Standing grass has to enter a rotary mower's deck, but stones must not leave it. This part closes the open front, and another of it the open rear.

- The opening lies between two skirts, 518 mm apart inside.
- It hangs from a row of four M6 bolts at 74 and 222 mm either side of the middle, 32 mm below the deck's underside.
- A steel plate backs it; a steel strip, 20 mm high and centred on the bolts, clamps it.
- The blade cuts 62 mm below the bolts, and that level must be covered.
- At the lowest setting the bolts are 82 mm above the ground.
- It drags through wet grass and over stumps, in sun and frost. 800 a year.

Something that yields to grass and still stops a stone points to a heavy, flexible curtain. I use 4 mm EPDM sheet, which stands sun and frost, and die-cut it with all its holes and slits in one stroke.

It is 514 mm wide, so 2 mm stay free at each skirt. It reaches 77 mm below the bolts: 15 mm below the blade's level, yet 5 mm off the ground at the lowest setting. Above the bolts, 25 mm of rubber lies against the backing plate, which keeps the holes far from an edge.

Six slits divide it into seven fingers of about 69 mm. A stump then lifts one or two fingers while the rest stay down. The slits are 4 mm wide with round ends, so that they don't tear on, and they stop 2 mm below the clamping strip, which leaves the fingers as long as they can be.

The model, in build123d:

```python
"""Flap."""

from build123d import *

CLEAR = {3: 3.4, 4: 4.5, 5: 5.5, 6: 6.6, 8: 9, 10: 11, 12: 13, 20: 20.6}  # clearance holes
DECK_T = 3
DECK_W = 524
FLAP_T = 4
FLAP_H = 102
FLAP_FINGERS = 7
STRIP_H = 20
FLAP_BOLT_DOWN, FLAP_BOLTS_Y = 35, (-222, -74, 74, 222)
FLAP_SLIT = 4


def drilled(places, d):
    """A sketch of round holes, for the caller to cut or add."""
    with BuildSketch() as holes:
        with Locations(*places):
            Circle(d / 2)
    return holes.sketch


wide, top = DECK_W - 2 * DECK_T - 4, FLAP_BOLT_DOWN - 10
slit = FLAP_H - top - STRIP_H / 2 - 2
with BuildPart() as flap:
    with BuildSketch():
        with Locations((0, top - FLAP_H / 2)):
            Rectangle(wide, FLAP_H)
        with Locations((0, top - FLAP_H)):
            with GridLocations(wide / FLAP_FINGERS, 0, FLAP_FINGERS - 1, 1):
                SlotOverall(2 * slit, FLAP_SLIT, rotation=90, mode=Mode.SUBTRACT)
        add(drilled([(y, 0) for y in FLAP_BOLTS_Y], CLEAR[6]), mode=Mode.SUBTRACT)
    extrude(amount=FLAP_T)

result = flap.part
```
